The glove's wrist box needs a floor that is fixed to the neoprene cuff and carries the air distributor. 20,000 a year.

Datum: the cuff's surface, z up, y toward the fingers, x across.
- The cover's lower edge rests at z = 1.4. Its outline has corners at (±34.4, -20.7), (±38.9, 0), (±34.8, 19.5) and (0, 25.5), with radii 6, 41, 8 and 41. Its walls are about 1.4 mm thick.
- The distributor is an 8.4 mm round tube, 59.5 mm long, along x at y = -2, z = 8. The cover presses it down.
- Two 7 mm hoses leave the rear at x = ±22, z = 8, through round-topped openings in the cover that are 6.7 mm wide and open downward. Close them underneath.
- Four 7 mm feed tubes leave the front at x = ±8.25 and ±24.75, z = 8, through 10 mm openings in the cover that may stay open underneath. Keep clear of the tubes, which swell to 8.4 mm over the distributor's barbs.
- Four 2.2 x 6.5 tapping screws stand at (±15, 14) and (±12, -13), through 1.3 mm of cover that rests at z = 14.4.

A 15 N tug on a hose must end in the cuff.

Everything is reached from above, so the base is a two-plate ABS moulding: a 1.4 mm floor with features that stand straight up. Two rows of twelve 1.5 mm holes sew it to the cuff. A 15 N tug is about 0.6 N a stitch on average; but the hoses leave 22 mm off the middle and so twist the base by 330 N mm, which brings the end stitches on that side to about 1.7 N. That is still little for a sewing thread.

A lip 1.4 mm high locates the cover from inside. Saddles under the two rear hoses complete the 6.7 mm openings, which squeeze the 7 mm hoses by 0.3 mm. Two cradles at x = ±15 carry the distributor up to its axis, and end stops leave it 0.1 mm at each end.

The screw bosses rise to z = 14.4, with tapered pilots of about 1.75 mm, 5.8 mm deep, for the 5.2 mm of screw that enters. Solid bosses that tall would sink, so they are cored from below, leaving a 1.3 mm web under each pilot.

The model, in build123d:

```python
"""Box base."""

from build123d import *

RIB_DRAFT = 0.5
BOX_HEIGHT = 19
BOX_WALL = 1.4
BOX_CORNERS = [(31, -19.7, 5), (35.5, 0, 40), (31.4, 18.5, 7), (0, 24.5, 40)]  # right half: x, y, radius
BOX_FLARE = [(0, 0, 0), (4, 0.4, 0.2), (8, 1.7, 0.45), (12.5, 2.9, 0.75), (BOX_HEIGHT - BOX_WALL, 3.4, 1)]  # depth, wider, longer
PORT_Z, PORT_PITCH, REAR_PORTS = 8, 16.5, (-22, 22)
FRONT_PORTS = [PORT_PITCH * (k - 1.5) for k in range(4)]
FRONT_NOTCH, REAR_NOTCH = 10, 6.7  # the feed tubes fan out freely; cover and base grip the two hoses
GALLERY_D = 8.4
GALLERY_BORE = 6
GALLERY_HALF = 29
GALLERY_Y = -2
CAP_THICK = 1.5
CRADLES, RIB, LIP_HEIGHT, LIP_PLAY = (-15, 15), 1.1, 1.4, 0.25
STITCH_D, STITCH_PITCH, STITCH_COUNT, STITCH_ROWS = 1.5, 5, 12, (-8, 8)
SCREWS = [(-15, 14), (15, 14), (-12, -13), (12, -13)]
PILOT_D = 1.75
PILOT_DEPTH = 5.8
BOSS_D = 4.6
BOSS_TOP = 14.4
WELL_FLOOR = 1.3
FAR = 300
ON_FLOOR, HANGING = (Align.CENTER, Align.CENTER, Align.MIN), (Align.CENTER, Align.CENTER, Align.MAX)
IN_BOX = Pos(0, GALLERY_Y, PORT_Z)


def box_corners(wider, longer):
    right = [(x + wider * (x > 0), y + longer * ((y > 0) - (y < 0)), r + longer) for x, y, r in BOX_CORNERS]
    return right + [(-x, y, r) for x, y, r in right[-2::-1]]


def box_outline(wider, longer):
    """The box seen from above: a straight rear edge, bowed ends and a peaked front."""
    corners = box_corners(wider, longer)
    with BuildSketch() as outline:
        Polygon(*[corner[:2] for corner in corners], align=None)
        for x, y, radius in corners:
            fillet(outline.vertices().sort_by_distance((x, y, 0))[0], radius)
    return outline.sketch.face()


def port_places():
    """Where the distributor's barbs leave its gallery, looking out along +y."""
    return [Pos(x, 0, 0) for x in FRONT_PORTS] + [Pos(x, 0, 0) * Rot(Z=180) for x in REAR_PORTS]


def port_openings():
    """Each tube's way through the box's wall: its place, and its width."""
    return [(IN_BOX * place, FRONT_NOTCH if k < len(FRONT_PORTS) else REAR_NOTCH) for k, place in enumerate(port_places())]


def boss_cores():
    with BuildPart() as cores:
        with Locations(*SCREWS):
            Cone(BOSS_D / 2 - 0.9, BOSS_D / 2 - 1, BOSS_TOP - PILOT_DEPTH - WELL_FLOOR, align=ON_FLOOR)
    return cores.part


_, wider, longer = BOX_FLARE[-1]
lip = BOX_WALL + LIP_PLAY
with BuildPart() as base:
    with BuildSketch():
        add(box_outline(wider, longer))
        with Locations(*[(0, y) for y in STITCH_ROWS]), GridLocations(STITCH_PITCH, 0, STITCH_COUNT, 1):
            Circle(STITCH_D / 2, mode=Mode.SUBTRACT)
    extrude(amount=BOX_WALL)
    # A lip that locates the cover
    with BuildSketch(Plane.XY.offset(BOX_WALL)):
        add(box_outline(wider - lip - 0.2, longer - lip))
        add(box_outline(wider - lip - 0.2 - RIB, longer - lip - RIB), mode=Mode.SUBTRACT)
    extrude(amount=LIP_HEIGHT)
    # Saddles that shut the cover's notches under the two hoses
    hoses = [place for place, width in port_openings() if width == REAR_NOTCH]
    with BuildSketch(Plane.XY.offset(BOX_WALL)):
        with Locations(*[Pos(Z=-PORT_Z) * place for place in hoses]):
            Rectangle(REAR_NOTCH - 0.2, FAR, align=(Align.CENTER, Align.MIN))
        add(box_outline(wider - 0.6, longer - 0.6), mode=Mode.INTERSECT)
        add(box_outline(wider - lip - 0.4, longer - lip - 0.2), mode=Mode.SUBTRACT)
    extrude(amount=PORT_Z - REAR_NOTCH / 4 - BOX_WALL, taper=RIB_DRAFT)
    with Locations(*hoses):
        Cylinder(REAR_NOTCH / 2, FAR, rotation=(-90, 0, 0), align=ON_FLOOR, mode=Mode.SUBTRACT)
    # Cradles and end stops for the distributor, and screw bosses
    with BuildSketch(Plane.XY.offset(BOX_WALL)):
        with Locations(*[(x, GALLERY_Y) for x in CRADLES]):
            Rectangle(RIB + 0.1, GALLERY_D + 4)
        with Locations(*[(way * (GALLERY_HALF + CAP_THICK / 2 + 0.15 + RIB / 2), GALLERY_Y) for way in (-1, 1)]):
            Rectangle(RIB + 0.1, GALLERY_BORE)
    extrude(amount=PORT_Z - BOX_WALL, taper=RIB_DRAFT)
    with Locations(IN_BOX):
        Cylinder(GALLERY_D / 2 + 0.05, 2 * GALLERY_HALF - 4, rotation=(0, 90, 0), mode=Mode.SUBTRACT)
    with Locations(*[(x, y, BOX_WALL) for x, y in SCREWS]):
        Cone(BOSS_D / 2 + 0.2, BOSS_D / 2, BOSS_TOP - BOX_WALL, align=ON_FLOOR)
    with Locations(*[(x, y, BOSS_TOP) for x, y in SCREWS]):
        Cone(PILOT_D / 2 - 0.03, PILOT_D / 2 + 0.03, PILOT_DEPTH, align=HANGING, mode=Mode.SUBTRACT)
    add(boss_cores(), mode=Mode.SUBTRACT)

result = base.part
```
